Two of these stand upright in the bent middle of a rock breaker's boom, 282 mm apart inside, and close the box between its top and bottom plates.

Datum: the boom's foot pin, with x toward the pin at its tip and y up. Sizes in mm.

- Top plate: its inner face follows an arc of 690 radius about (1895, 395), and runs off straight at both ends.
- Bottom plate: hollow, 1510 radius about (1980, -990), with straights likewise.
- End joints, to 12 mm plates: from (1208, 336) to (1038, 703), and from (2736, 371) to (2863, 755).
- A cross tube of 130 outside passes through at (1900, 815). Two lift cylinders push on its pin with 182 kN each.
- A disc of 280 outside and 10 thick is welded to the plate's outer face round that tube, and carries the pin's boss.
- Bending in the box: 120 kN m.
- 60 a year.

The outline follows from the plates around it, so what I choose is thickness, the hole and where material is kept whole. The plate is 405 deep at both end joints and about 568 at the bend, where the moment peaks. At 12 mm it matches its neighbours, so the butt seams have no step.

The cross tube's hole is 130.3, a close fit for the weld. It lies near mid depth, 270 below the top edge, where bending stress is small, so it costs the section little. The cylinders' push comes from the pin's boss into the disc, and goes into the plate through the welds round disc and tube.

Laser cutting from S355 gives the curved edges and the hole in one go. Nothing is machined, but a butt seam in 12 mm doesn't fuse through between square edges. So after cutting, both end edges get a bevel of 30 degrees, ground on the face that comes outside, down to a root face of 2. I ask the same of the plates they meet, which makes a V of 60 degrees. The outside is one face on the right plate and the other on the left, so the program leaves the edges square, and one cut shape serves both.

CAD program (build123d, mm):

```python
"""Knee side."""

import math
from build123d import *

BOOM_L = 4500
KNEE_PIN = (1900, 815)
ROOT_GAP = 0.3
FOOT, BELLY, TIP, BACK = (0, 0, 100), (1980, -990, -1510), (BOOM_L, 0, 100), (1895, 395, 690)
BOOM_T = 12
KNEE_SEAM = 1250
OUTER_SEAM = 1800
KNEE_TUBE_D = 130


def toward(angle):
    return Vector(math.cos(math.radians(angle)), math.sin(math.radians(angle)))


def heading(a, b):
    return math.degrees(math.atan2(b[1] - a[1], b[0] - a[0]))


def tangent(a, b, off=0):
    """Start, end and heading of a belt's run from circle a to circle b, moved outward by off."""
    angle = heading(a, b) + math.degrees(math.asin((a[2] - b[2]) / math.dist(a[:2], b[:2])))
    out = toward(angle - 90)
    return Vector(a[:2]) + out * (a[2] + off), Vector(b[:2]) + out * (b[2] + off), angle


def on_run(a, b, s, off=0):
    """The point s along that run; a negative s counts back from its end."""
    start, end, angle = tangent(a, b, off)
    return tuple((end if s < 0 else start) + toward(angle) * s)


def belt_edges(circles, off=0, closed=False):
    ring = [*circles, circles[0]] if closed else circles
    runs = [tangent(a, b, off) for a, b in zip(ring, ring[1:])]
    edges = []
    for run, after in zip(runs, runs[1:] + runs[:1] if closed else runs[1:] + [None]):
        edges.append(Edge.make_line(run[0], run[1]))
        if after and (after[0] - run[1]).length > 1e-6:
            edges.append(Edge.make_tangent_arc(run[1], toward(run[2]), after[0]))
    return edges


def upward(edges):
    face = Face(Wire(edges))
    return face if face.normal_at().Z > 0 else -face


def belt(*circles):
    """A plate's outline, anticlockwise round circles (x, y, r) and through corners (x, y)."""
    return upward(belt_edges([(*c, 0)[:3] for c in circles], closed=True))


def low_top(s, off=0):
    return on_run(BACK, FOOT, -s, off)


def low_bottom(s, off=0):
    return on_run(FOOT, BELLY, s, off)


def far_top(s, off=0):
    return on_run(TIP, BACK, s, off)


def far_bottom(s, off=0):
    return on_run(BELLY, TIP, -s, off)


# Cut square; the end edges' weld bevels are ground afterwards, on opposite faces of the right and left plates
with BuildPart() as side:
    extrude(belt(low_bottom(KNEE_SEAM), BELLY, far_bottom(OUTER_SEAM), far_top(OUTER_SEAM), BACK, low_top(KNEE_SEAM)), amount=BOOM_T)
    with Locations(KNEE_PIN):
        Hole((KNEE_TUBE_D + ROOT_GAP) / 2)

result = side.part
```
